The lid of a bench instrument, about 1.7 kg, comes off by sliding 18 mm forwards and then lifting. This part locks it to the rear panel, so that it can be freed only with a tool, from behind. Take as datum the line where the lid's flat underside meets the inner face of the rear panel, at mid-width. The lid has M4 threaded inserts at ±120 mm, 11 mm forward of that line. The panel, 1.2 mm thick, has 4.5 mm holes at ±60 mm, 9 mm below it. The housing leaves a gap 304 mm wide here, and a fan 80 mm wide at the middle starts 18 mm below the lid. It works indoors, at 300 a year.

Two faces at right angles have to be joined, so this is an angle, laser-cut and bent from 1.2 mm steel and powder coated. It is 300 mm long, which leaves 2 mm at each end of the gap.

The upper leg reaches 18 mm forward under the lid and has two 4.5 mm holes for screws into the inserts. The rear leg hangs 16 mm down inside the panel, so it clears the fan by 2 mm.

The locking screws come from behind and nobody can hold a nut inside, so the rear leg carries two pressed-in M4 nuts. Sheet of 1.2 mm is too thin for a useful M4 thread of its own. At 9 mm below the lid the 7.9 mm nuts clear the bend's inside radius by more than 2 mm, and 4.3 mm of sheet is left below their holes.

CAD program (build123d, mm):

```python
"""Lid angle. Backs the rear panel's top edge; two screws from behind lock the lid.

The brief's datum is the line y = BACK, z = TOP, with mid-width at x = 0; forward is -y and up is +z.
"""

from build123d import *

T = 1.2
H = T / 2
M4_CLEAR = 4.5
M4_CLINCH = 5.4
BACK = 380
TOP = 700
RETURN_X = 152
LID_SCREWS, LID_LOCKS = [(s * 120, BACK - 11) for s in (-1, 1)], [(s * 60, TOP - 9) for s in (-1, 1)]  # angle to lid, rear panel to angle
UP = (0, 0, 1)
DOWN = (0, 0, -1)
FORE = (0, -1, 0)
CUT = Mode.SUBTRACT


def span(half, middle=0):
    return middle - half, middle + half


def at(point, way=UP):
    return Plane(point, z_dir=way).location


def rods(d, length, points=((0, 0, 0),), way=UP, mode=Mode.ADD):
    with Locations(*[at(p, way) for p in points]):
        Cylinder(d / 2, length, align=(Align.CENTER, Align.CENTER, Align.MIN), mode=mode)


def folded(plane, middle_line, reach, t=T, r=T):
    """A bent strip of sheet; reach is its extent along the plane's normal."""
    with BuildPart() as strip:
        with BuildSketch(plane.offset(reach[0])):
            with BuildLine():
                FilletPolyline(*middle_line, radius=r + t / 2)
            trace(line_width=t)
        extrude(amount=reach[1] - reach[0], dir=plane.z_dir)
    return strip.part


with BuildPart() as p:
    add(folded(Plane.YZ, [(BACK - 18, TOP - H), (BACK - H, TOP - H), (BACK - H, TOP - 16)], span(RETURN_X - 2)))
    rods(M4_CLEAR, T, [(*q, TOP) for q in LID_SCREWS], DOWN, CUT)
    rods(M4_CLINCH, T, [(x, BACK, z) for x, z in LID_LOCKS], FORE, CUT)

result = p.part
```
